This plate is the chassis floor of a restaurant robot weighing 61 kg loaded; 300 are needed a year, for use just above wet floors. From the mast's axis (x forward, y left, mm) it holds six castors at (231, ±45), (146, ±134) and (-126, ±130), M4 on 32 x 32; M8 columns at (170, ±40) and (-84, ±122); pivot blocks at (-55, ±112), M5 on 28 x 32; M6 spring posts at (-10, ±112); 8.2 kg of ballast on M8 bolts at (-156, ±35); strap brackets, M4, at (217, ±70) and (206, ±54); shell feet near (-162, ±95) and (179, ±105); sensors below at (185, ±60), (86, 0) and (158, 0); and a grommet in a 24 mm hole at (208, 0), for the leads of two sensors in the nose. Two gearmotors, 57 across, lie along y at x = 40 (35 when swung up), pass through the plate's level and end 31 from the centreline, and a 40 mm round scanner head stands at (257, 0).

Nearly everything in the base hangs from this plate, so it is flat and thick enough to hold threads. At 8 mm, an M4 thread is two diameters long and an M5 thread 1.6. The castors, pivot blocks and brackets therefore need no nuts.

Aluminium 5052 keeps the large plate light and stands damp under its powder coat. The outline and windows are laser-cut, and the threads are drilled and tapped in a jig.

Between the gearmotors the plate narrows to a neck 54 wide, which leaves 4 mm to each motor's end. The openings there run from x = 6 to 75 and keep at least 2.5 mm from the motors as these swing. A notch of 23 mm radius clears the scanner head by 3 mm.

Two windows, 84 x 120 and 50 x 130, save about 0.35 kg. The front one also lets the tag reader's lead through. The columns' screws and the ballast bolts pass through 9 mm holes, which take up small errors between the decks.

The part in build123d (millimetres):

```python
"""Lower deck."""

import math
from bisect import bisect
from collections import namedtuple
from itertools import accumulate
from build123d import *

SIDES = (1, -1)
BODY_WALL = 4
DRAFT = math.tan(math.radians(1.6))
BODY_ROWS = [(-25, 228, 205, 211, 2.4, 2.2), (12, 233, 210, 216, 2.4, 2.2), (70, 233, 210, 216, 2.4, 2.2), (85, 241, 218, 224, 2.4, 2.2),
             (95, 260, 236, 243, 2.35, 2.2), (122, 279, 255, 262, 2.28, 2.2), (185, 286, 267, 272, 2.22, 2.15), (300, 265, 260, 266, 2.17, 2.15),
             (450, 226, 228, 244, 2.15, 2.15), (600, 183, 184, 209, 2.15, 2.15), (720, 144, 150, 173, 2.15, 2.15), (800, 119, 115, 146, 2.2, 2.25),
             (875, 108, 92, 133, 2.3, 2.4), (945, 120, 98, 138, 2.5, 2.7), (1000, 152, 106, 148, 2.8, 2.9), (1060, 171, 108, 156, 3, 3),
             (1115, 149, 108, 159, 3, 3), (1165, 106, 105, 160, 3, 3), (1203, 80, 90, 159, 2.9, 3), (1223, 67, 72, 142, 2.6, 2.7),
             (1233, 59, 60, 96, 2.2, 2.2), (1240, 54, 54, 62, 2, 2), (1251, 52, 52, 52, 2, 2), (1275, 51, 51, 51, 2, 2), (1305, 46, 46, 46, 2, 2)]
NECKLINE_Z, NECKLINE_HALF, NECKLINE_STEP, NECKLINE_TOP = 1146, 80, 5, 1228  # a square step in the chest of the robot's shell, far above this plate
AXLE_X = 40
DECK_Z = 64
DECK_T = 8
DECK_TOP = DECK_Z + DECK_T
PILLARS = [(x, s * y) for x, y in ((170, 40), (-84, 122)) for s in SIDES]
CASTORS = [(x, s * y) for x, y in ((231, 45), (-126, 130), (146, 134)) for s in SIDES]  # in the nose, behind, and at the front corners
CASTOR_HOLES = 32
WEIGHT_X = -156
WEIGHT_BOLTS = 70
DECK_EDGE = [(-200, 35), (-190, 78), (-150, 146), (-142, 154), (-104, 154), (-88, 139), (6, 139), (6, 27), (75, 27), (75, 92), (122, 120), (122, 158),
             (162, 158), (172, 144), (196, 98), (215, 89), (236, 74), (254, 66)]
DECK_WINDOWS = {-58: (84, 120), 122: (50, 130)}
MOTOR_FACE = 142
CHEEK_IN = 78
SWING_T = 4
SWING_L = 95
PIVOT_X = AXLE_X - SWING_L
CHEEK_OUT = MOTOR_FACE + SWING_T
SWING_Y = (CHEEK_IN + CHEEK_OUT) / 2
BLOCK_SCREWS = (28, 32)
POST_X = -10
STRAP_X = 168
STRAP_SCREW_ARC = 55
EAR_R = 109.6
EAR_HOLES = (24, 44)
SCANNER_X = 257
SCANNER_D = 40
SCANNER_GAP = 3
GUIDE_X = 185
GUIDE_SCREWS = 120
READER_X = 122
READER_SCREWS = 72
BRACKET_SPOT = 0.33
BRACKET_T = 3
BRACKET_HOLES = (17, 30)
BAND_SCREW_Z = 45
CLEAT_SPOT = 0.37
CLEAT_HOLE = 26
CLEAT_CEMENT = 0.5
GROMMET_HOLE = 24
DECK_GROMMETS = [(208, 0)]
STANDOFF_D = {3: 4.2, 4: 7.1}  # self-clinching standoffs
UP = (0, 0, 1)


def grid(width, height, x=0, y=0):
    return [(x + i * width / 2, y + j * height / 2) for i in SIDES for j in SIDES]


def polar(radius, degrees, x=0, y=0):
    return x + radius * math.cos(math.radians(degrees)), y + radius * math.sin(math.radians(degrees))


def faired(rows, span):
    """A curve through the rows that never overshoots them, as a function of 0..1; span measures from one row to the next."""
    steps = [span(a, b) for a, b in zip(rows, rows[1:])]
    marks = [0, *accumulate(steps)]
    rates = [[(v - u) / h for u, v in zip(a, b)] for a, b, h in zip(rows, rows[1:], steps)]
    slopes = [rates[0], *([3 * (g + h) / ((g + 2 * h) / p + (2 * g + h) / q) if p * q > 0 else 0 for p, q in zip(a, b)]
                          for a, b, g, h in zip(rates, rates[1:], steps, steps[1:])), rates[-1]]

    def row(share):
        k = min(max(bisect(marks, share * marks[-1]) - 1, 0), len(steps) - 1)
        h = steps[k]
        t = (share * marks[-1] - marks[k]) / h
        return [(1 + 2 * t) * (1 - t) ** 2 * a + t * (1 - t) ** 2 * h * p + t * t * (3 - 2 * t) * b + t * t * (t - 1) * h * q
                for a, b, p, q in zip(rows[k], rows[k + 1], slopes[k], slopes[k + 1])]
    return row


def rise(a, b):
    return math.hypot(b[0] - a[0], max(abs(v - u) for u, v in zip(a[1:4], b[1:4])))


body_row = faired(BODY_ROWS, rise)


def oval(u, n):
    """A point of the unit section of fullness n: u is 0 at its crown, 1 and -1 at its sides."""
    c, s = math.cos(u * math.pi / 2), math.sin(u * math.pi / 2)
    r = (abs(c) ** n + abs(s) ** n) ** (-1 / n)
    return c * r, s * r


def ease(t):
    """A smooth step from 0 at -0.5 to 1 at 0.5."""
    return (1 + math.sin(math.pi * min(max(t, -0.5), 0.5))) / 2


def body_surface(way):
    """The front (1) or back (-1) of skirt and torso."""
    def surface(s, u):
        z, front, back, half, n_front, n_back = body_row(s)
        depth, n = (front, n_front) if way > 0 else (back, n_back)
        c, w = oval(u, n)
        y = w * (half - DRAFT * depth * c)
        neckline = NECKLINE_STEP * ease((z - NECKLINE_Z) / 24) * ease((NECKLINE_HALF - abs(y)) / 40) * ease((NECKLINE_TOP - 25 - z) / 50)
        return Vector(depth * c - neckline if way > 0 else -depth * c, y, z)
    return surface


def normal(surface, s, u):
    """The outward normal of a surface."""
    cross = lambda s, u: (surface(s, u + 0.005) - surface(s, u - 0.005)).cross(surface(s + 0.002, u) - surface(s - 0.002, u)).normalized()
    outward = surface(0.3, 0) - (surface(0.3, 1) + surface(0.3, -1)) / 2
    return cross(s, u) * math.copysign(1, cross(0.3, 0).dot(outward))


def level(surface, u, reached, low=0.0, high=1.0):
    """Where along a surface a condition on its point comes true."""
    for _ in range(30):
        low, high = (low, (low + high) / 2) if reached(surface((low + high) / 2, u)) else ((low + high) / 2, high)
    return low


def spot(surface, z, u):
    """Point and normal of an upright surface at a height."""
    s = level(surface, u, lambda p: p.Z > z)
    return surface(s, u), normal(surface, s, u)


def seat(surface, z, u):
    """The place of a level screw on an upright surface."""
    point, way = spot(surface, z, u)
    return Plane(point, UP, (way.X, way.Y, 0))


BAND_SEATS = [seat(body_surface(-1), BAND_SCREW_Z, s * BRACKET_SPOT) for s in SIDES]
CLEAT_SEATS = [seat(body_surface(1), BAND_SCREW_Z, s * CLEAT_SPOT) for s in SIDES]
Blank = namedtuple("Blank", "flat t base bends taps reams", defaults=((0, 0), (), (), ()))


def k_factor(t, radius):
    return 0.38 if radius <= t else 0.43 if radius <= 3 * t else 0.5


def allowance(t, radius, angle=90):
    return math.radians(abs(angle)) * (radius + t * k_factor(t, radius))


def panels(blank):
    """The flat faces of a blank between its bends, each with the place that the bends give it, and the bends as solids."""
    zones = []
    for b in blank.bends:
        along = (Vector(b.end) - Vector(b.start)).normalized()
        half = Vector(-along.Y, along.X) * (allowance(blank.t, b.radius, b.angle) / 2)
        zones.append((b, along, half, Vector(b.start), Vector(b.end)))
    cuts = [Face(Wire.make_polygon([p - half - along * 0.01, q - half + along * 0.01, q + half + along * 0.01, p + half - along * 0.01])) for _, along, half, p, q in zones]
    faces = list((blank.flat.cut(*cuts) if cuts else blank.flat).faces())
    find = lambda point: next(k for k, f in enumerate(faces) if f.is_inside(point))
    places, knees = {find(Vector(blank.base)): Location()}, []
    while zones:
        b, along, half, p, q = zone = next(z for z in zones if find((z[3] + z[4]) / 2 - z[2] * 1.02) in places)
        zones = [z for z in zones if z is not zone]
        parent = places[find((p + q) / 2 - half * 1.02)]
        axis = Axis(p - half + Vector(0, 0, blank.t + b.radius if b.angle > 0 else -b.radius), along if b.angle > 0 else -along)
        edge = Face(Wire.make_polygon([p - half, q - half, q - half + Vector(0, 0, blank.t), p - half + Vector(0, 0, blank.t)]))
        knees.append(Solid.revolve(edge, abs(b.angle), axis).moved(parent))
        turn = Location(axis.position) * Location((0, 0, 0), axis.direction, abs(b.angle)) * Location(-axis.position)
        places[find((p + q) / 2 + half * 1.02)] = parent * turn * Location(half * -2)
    return [(faces[k], place) for k, place in places.items()], knees


def mirrored(points):
    """A left edge from the back to the front, and the right one that matches it, anticlockwise."""
    return [(x, -y) for x, y in points] + points[::-1]


BRACKETS = [Plane((p.origin - p.z_dir * (BODY_WALL + 0.3)) + Vector(0, 0, DECK_Z - BRACKET_T - BAND_SCREW_Z), p.z_dir, UP) for p in BAND_SEATS]
BRACKET_SCREWS = [tuple(p.from_local_coords((-x, 0)))[:2] for p in BRACKETS for x in BRACKET_HOLES]
CLEATS = [Plane(p.origin - p.z_dir * (BODY_WALL + CLEAT_CEMENT) + Vector(0, 0, DECK_TOP - BAND_SCREW_Z), p.y_dir, UP) for p in CLEAT_SEATS]
CLEAT_SCREWS = [tuple(p.from_local_coords((0, -CLEAT_HOLE)))[:2] for p in CLEATS]
CASTOR_SCREWS = [p for c in CASTORS for p in grid(CASTOR_HOLES, CASTOR_HOLES, *c)]
BLOCK_HOLES = [p for s in SIDES for p in grid(*BLOCK_SCREWS, PIVOT_X, s * SWING_Y)]
POSTS = [(POST_X, s * SWING_Y) for s in SIDES]
SENSOR_POSTS = [(GUIDE_X, s * GUIDE_SCREWS / 2) for s in SIDES] + [(READER_X + s * READER_SCREWS / 2, 0) for s in SIDES]
EAR_SCREWS = [polar(EAR_R - reach, s * STRAP_SCREW_ARC, STRAP_X) for s in SIDES for reach in EAR_HOLES]
WEIGHT_BOLT_HOLES = [(WEIGHT_X, s * WEIGHT_BOLTS / 2) for s in SIDES]


def lower_deck_blank():
    with BuildSketch() as s:
        Polygon(*mirrored(DECK_EDGE), align=None)
        with Locations((SCANNER_X, 0)):
            Circle(SCANNER_D / 2 + SCANNER_GAP, mode=Mode.SUBTRACT)
        fillet(s.vertices(), 4)
        for x, size in DECK_WINDOWS.items():
            with Locations((x, 0)):
                RectangleRounded(*size, 15, mode=Mode.SUBTRACT)
        for points, d in ((PILLARS + WEIGHT_BOLT_HOLES, 9), (DECK_GROMMETS, GROMMET_HOLE)):
            with Locations(points):
                Circle(d / 2, mode=Mode.SUBTRACT)
    taps = [(*p, 4) for p in CASTOR_SCREWS + EAR_SCREWS] + [(*p, 5) for p in BRACKET_SCREWS + BLOCK_HOLES]
    return Blank(s.sketch, DECK_T, (0, 0), (), taps, [(*p, d) for points, d in ((SENSOR_POSTS, STANDOFF_D[4]), (POSTS, 6.6), (CLEAT_SCREWS, 5.2)) for p in points])


blank = lower_deck_blank()

flats, knees = panels(blank)
with BuildPart() as p:
    add([Solid.extrude(face, (0, 0, blank.t)).moved(place) for face, place in flats] + knees)
    for x, y, d in (*blank.taps, *blank.reams):
        with Locations(next(place for face, place in flats if face.is_inside((x, y, 0))) * Pos(x, y, blank.t / 2)):
            Cylinder(d / 2, blank.t + 1, mode=Mode.SUBTRACT)

result = p.part
```
